Design the outer side plate of a mower's right track unit. It ties together the outer ends of the axles, whose main support is a heavier plate on the inside, and it carries the sprocket's outer bearing. Positions are given behind the front idler and above the ground. M16 axle ends sit at 264, 521 and 791 mm, all 90 mm high, and an M16 stay at 496 mm, 238 mm high. The front idler's axle, at 0 and 90 mm, must slide lengthwise to tension the track. The bearing is centred at 646 mm, 270 mm high, with four M10 bolts on a 64 mm square standing on its corner. The track pulls on the sprocket with up to 1.9 kN. The plate stays inside the track's loop, which runs 26 mm above the ground and at 95 mm radius round the sprocket. 300 a year, in mud and stones.

Most of the load is in the plate's own plane, where thin sheet is strong. What threatens it is bending sideways over its length of 843 mm.

So I take 4 mm S235 and fold a lip outward along the foot and another along the front part of the rising edge. Each has a 10 mm straight leg and stands 18 mm deep overall. The foot lies at 56 mm and its lip at 48 mm, which leaves 22 mm above the track.

The outline is a low triangle with a 62 mm radius round the bearing, well inside the 95 mm loop. Axles and stay pass through 17 mm holes. The front axle has a 17 mm slot, open at the nose, so it can slide forward to tension the track and back about 31 mm to slacken it. Four 11 mm holes take the bearing's bolts. Three rectangular windows complete the cut. The plate is powder-coated.

The model, in build123d:

```python
"""Right track plate."""

import math
from build123d import *

HEAVY = 10
CLEAR = {3: 3.4, 4: 4.5, 6: 6.6, 8: 9, 10: 11, 12: 13.5, 16: 17}  # clearance holes
WHEEL_Z = 90
WHEEL_YS = (0, 264, 521, 791)
AXLE_THREAD = 16
OUTER_T, LIP_LEG, LIP_END = 4, 10, 480
PLATE_NOSE, PLATE_TAIL, PLATE_FOOT, PEAK_R = (-31, 124), (812, 150), 56, 62
SLOT_END = 40
WINDOWS = [(162, 133, 40, 50), (471, 156, 100, 50), (656, 133, 40, 50)]  # y, z, width, height
STAY_AT = (496, 238)
SPROCKET_AT = (646, 270)
UCF = {20: (86, 64, 11, 25, 60, 30, 33, 31, 12), 25: (95, 70, 13, 27, 68, 35, 36, 34, 12), 30: (108, 83, 13, 31, 78, 42, 40, 38, 12)}


def polar(r, angle, about=(0, 0)):
    return (about[0] + r * math.cos(math.radians(angle)), about[1] + r * math.sin(math.radians(angle)))


def heading(a, b):
    return math.degrees(math.atan2(b[1] - a[1], b[0] - a[0]))


def face_of(edges):
    face = Face(Wire(edges))
    return face if face.normal_at().Z > 0 else -face


def outline(corners):
    """A polygon; a corner (x, y, r) is rounded."""
    points, ends, edges = [Vector(*c[:2]) for c in corners], [], []
    for k, corner in enumerate(corners):
        here = points[k]
        back, on = (points[k - 1] - here).normalized(), (points[(k + 1) % len(points)] - here).normalized()
        half, r = math.radians(back.get_angle(on)) / 2, corner[2] if len(corner) > 2 else 0
        run = r / math.tan(half)
        ends.append((here + back * run, here + (back + on).normalized() * (r / math.sin(half) - r) if r else None, here + on * run))
    for (start, middle, end), following in zip(ends, ends[1:] + ends[:1]):
        if middle is not None:
            edges.append(Edge.make_three_point_arc(start, middle, end))
        if (following[0] - end).length > 1e-6:
            edges.append(Edge.make_line(end, following[0]))
    return face_of(edges)


def tangents(circles):
    """For each run of a string laid anticlockwise round circles (x, y, r), the angle of its outward normal."""
    return [heading(a, b) - 90 + math.degrees(math.asin((a[2] - b[2]) / math.dist(a[:2], b[:2]))) for a, b in zip(circles, circles[1:] + circles[:1])]


def wrap_edges(circles):
    normals, edges = tangents(circles), []
    for k, (x, y, r) in enumerate(circles):
        come, go, following = normals[k - 1], normals[k], circles[(k + 1) % len(circles)]
        if r:
            sweep_angle = (go - come) % 360 if r > 0 else -((come - go) % 360)
            edges.append(Edge.make_three_point_arc(*(polar(r, come + sweep_angle * f, (x, y)) for f in (0, 0.5, 1))))
        edges.append(Edge.make_line(polar(r, go, (x, y)), polar(following[2], go, following[:2])))
    return edges


def wrap(circles):
    """What a string laid anticlockwise round circles (x, y, r) encloses; r = 0 is a corner, and r < 0 presses in from outside."""
    return face_of(wrap_edges([(*c, 0)[:3] for c in circles]))


def fold(sheet, a, b, angle, t, wall, r=None):
    """Bends a wall up (angle > 0) or down from the edge a to b of a sheet, to the left of that edge. wall: its length, or its corners along and away from the bend."""
    length, r = math.dist(a, b), r or t
    edge = sheet.location * Pos(*a) * Rot(0, 0, heading(a, b))
    centre = t + r if angle > 0 else -r
    hinge = Axis((0, 0, centre), (math.copysign(1, angle), 0, 0)).located(edge)
    revolve(edge * (Plane.XZ * outline([(0, 0), (length, 0), (length, t), (0, t)])), hinge, abs(angle))
    beyond = Plane(edge * Pos(0, 0, centre) * Rot(angle, 0, 0) * Pos(0, 0, -centre))
    corners = wall if isinstance(wall, list) else [(0, 0), (length, 0), (length, wall, 2), (0, wall, 2)]
    extrude(beyond * outline(corners), t, dir=beyond.z_dir)
    return beyond


def holes(points, d, plane=Plane.XY, depth=None):
    """Round holes through a plate that lies on plane; with depth, only so far to each side of it."""
    with Locations(*(plane.location * Pos(*p) for p in points)):
        Cylinder(d / 2, 2 * (depth or 4 * HEAVY), mode=Mode.SUBTRACT)


PEAK_BOLTS = [polar(UCF[20][1] / math.sqrt(2), 90 * k, SPROCKET_AT) for k in range(4)]
PLATE_CIRCLES = [(PLATE_NOSE[0], PLATE_FOOT, 0), (PLATE_TAIL[0], PLATE_FOOT, 0), (*PLATE_TAIL, 0), (*SPROCKET_AT, PEAK_R), (*PLATE_NOSE, 0)]


def track_plate():
    with BuildSketch() as plate:
        add(wrap(PLATE_CIRCLES))
        with Locations((PLATE_NOSE[0], WHEEL_Z)):
            SlotOverall(2 * (SLOT_END - PLATE_NOSE[0]), CLEAR[AXLE_THREAD], mode=Mode.SUBTRACT)
        with Locations(*((y, WHEEL_Z) for y in WHEEL_YS[1:]), STAY_AT):
            Circle(CLEAR[AXLE_THREAD] / 2, mode=Mode.SUBTRACT)
    return plate.sketch


def make_left_outer_plate():
    rise = tangents(PLATE_CIRCLES)[3] - 90
    with BuildPart() as part:
        with BuildSketch():
            add(track_plate())
            for y, z, width, height in WINDOWS:
                with Locations((y, z)):
                    RectangleRounded(width, height, 2, mode=Mode.SUBTRACT)
        extrude(amount=OUTER_T)
        fold(Plane.XY, polar(8, rise, PLATE_NOSE), polar(LIP_END, rise, PLATE_NOSE), 90, OUTER_T, LIP_LEG)
        fold(Plane.XY, (PLATE_TAIL[0], PLATE_FOOT), (PLATE_NOSE[0], PLATE_FOOT), 90, OUTER_T, LIP_LEG)
        holes(PEAK_BOLTS, CLEAR[10])
    return part.part


with BuildPart() as part:
    add(mirror(make_left_outer_plate(), Plane.XY, mode=Mode.PRIVATE))

result = part.part
```
